Please design the wheel that takes the motor's drive in a small servo. Heights are from the top of the fixed brass flange, 10 mm across, on which its gear turns.

- Motor pinion: 9 teeth, module 0.3, 20°, shift +0.45, at 12.15 mm centres, from −0.9 to +1.2. The ratio is 8:1.
- Its own pinion, separate: 16 teeth of module 0.3, 20°, shift +0.7, turned down to 5.2 mm across from +0.05 to +0.95, to carry and key the wheel.
- Below: the flange stands on a 12 mm boss topped at −0.3; the floor round the boss is at −0.8, in a well of 22.5 mm diameter.
- Above: another wheel turns at +1.3.

Stall brings 0.44 N·m, and running speed reaches 2,125 rpm in grease. Every 0.1 mm of height counts here. One per servo, 30,000 a year.

Height is the scarce thing, so the wheel is dished. The toothed rim is 1.4 mm tall but hangs 0.5 mm lower than the web, round the boss, in a recess 12.7 mm across. A flat wheel of the same face would stand 0.5 mm higher and hit the wheel above. As drawn, it keeps 0.35 mm to that wheel, to the floor and to the side of the boss.

The ratio gives 72 teeth, and the standard centres a shift of −0.45. The tips are 21.9 mm across, 0.28 mm inside the well.

The web is 0.9 mm thick, as long as the pinion's seat. Its hole has the pinion's own tooth form, 0.01 mm a side small, so the press fit centres the wheel and the teeth carry the 0.44 N·m. The hole is broached. The wheel is 16MnCr5, hobbed and case-hardened, then ground flat, because so thin a disc warps in the quench.

The model, in build123d:

```python
"""First wheel. z = 0 is the underside of its toothed rim, 0.45 mm below the top of the brass flange."""

import math
from collections import namedtuple
from build123d import *

Gear = namedtuple("Gear", "module teeth shift pressure thinning")
CENTRES_1 = 12.15
CENTRES_2 = 13.3
PINION_THINNING = 0.01  # the wheel gives the rest of the backlash


def involute(angle):
    return math.tan(angle) - angle


def mesh(module, teeth, centres, shift, pressure, backlash):
    """A pinion with this profile shift, and the wheel whose own shift brings the pair to these centres."""
    angle = math.radians(pressure)
    working = math.acos(module * sum(teeth) / 2 * math.cos(angle) / centres)
    shifts = (involute(working) - involute(angle)) * sum(teeth) / 2 / math.tan(angle)
    return Gear(module, teeth[0], shift, pressure, PINION_THINNING), Gear(module, teeth[1], round(shifts - shift, 3), pressure, round(backlash - PINION_THINNING, 3))


def tip_d(gear):
    return gear.module * (gear.teeth + 2 + 2 * gear.shift)


def root_d(gear):
    return tip_d(gear) - 4.5 * gear.module


MOTOR_PINION, WHEEL_1 = mesh(0.3, (9, 72), CENTRES_1, shift=0.45, pressure=20, backlash=0.05)
PINION_1, WHEEL_2 = mesh(0.3, (16, 72), CENTRES_2, shift=0.7, pressure=20, backlash=0.05)
ROOT_ROUND = 0.2  # the rounded root takes this share of the module
STUB_1 = 5.2
STUB_PRESS = 0.01  # a side
WHEEL_1_FACE = 1.4
DISH_D, DISH = 12.7, 0.5  # the first wheel's rim hangs round the boss of its bush
UP = (Align.CENTER, Align.CENTER, Align.MIN)


def polar(radius, angle):
    return radius * math.cos(angle), radius * math.sin(angle)


def half_tooth(gear, radius):
    """Half the angle that an involute tooth takes at this radius."""
    pressure, pitch_d = math.radians(gear.pressure), gear.module * gear.teeth
    roll = math.acos(min(pitch_d / 2 * math.cos(pressure) / radius, 1))
    thickness = gear.module * (math.pi / 2 + 2 * gear.shift * math.tan(pressure)) - gear.thinning
    return thickness / pitch_d + involute(pressure) - involute(roll)


def teeth_outline(gear, across=None, grow=0, clear=0):
    """A spur gear with a tooth on +x; across tops the teeth, grow adds to every face, and clear to roots and tips."""
    root, tip = root_d(gear) / 2 + clear, (across or tip_d(gear)) / 2 + clear
    start = root + ROOT_ROUND * gear.module
    radii = [start + (tip - start) * k / 4 for k in range(5)]
    flank = [(r + grow, half_tooth(gear, r) + grow / r) for r in radii]
    (foot_r, foot), (tip_r, land) = flank[0], flank[-1]
    pitch = 2 * math.pi / gear.teeth
    with BuildSketch() as sketch:
        with BuildLine():
            for at in (k * pitch for k in range(gear.teeth)):
                Spline(*[polar(r, at - a) for r, a in flank])
                ThreePointArc(polar(tip_r, at - land), polar(tip_r, at), polar(tip_r, at + land))
                Spline(*[polar(r, at + a) for r, a in reversed(flank)])
                ThreePointArc(polar(foot_r, at + foot), polar(root + grow, at + pitch / 2), polar(foot_r, at + pitch - foot))
        make_face()
    return sketch.sketch


with BuildPart() as wheel:
    extrude(teeth_outline(WHEEL_1), WHEEL_1_FACE)
    Cylinder(DISH_D / 2, DISH, align=UP, mode=Mode.SUBTRACT)
    extrude(teeth_outline(PINION_1, STUB_1, -STUB_PRESS), WHEEL_1_FACE, mode=Mode.SUBTRACT)

result = wheel.part
```
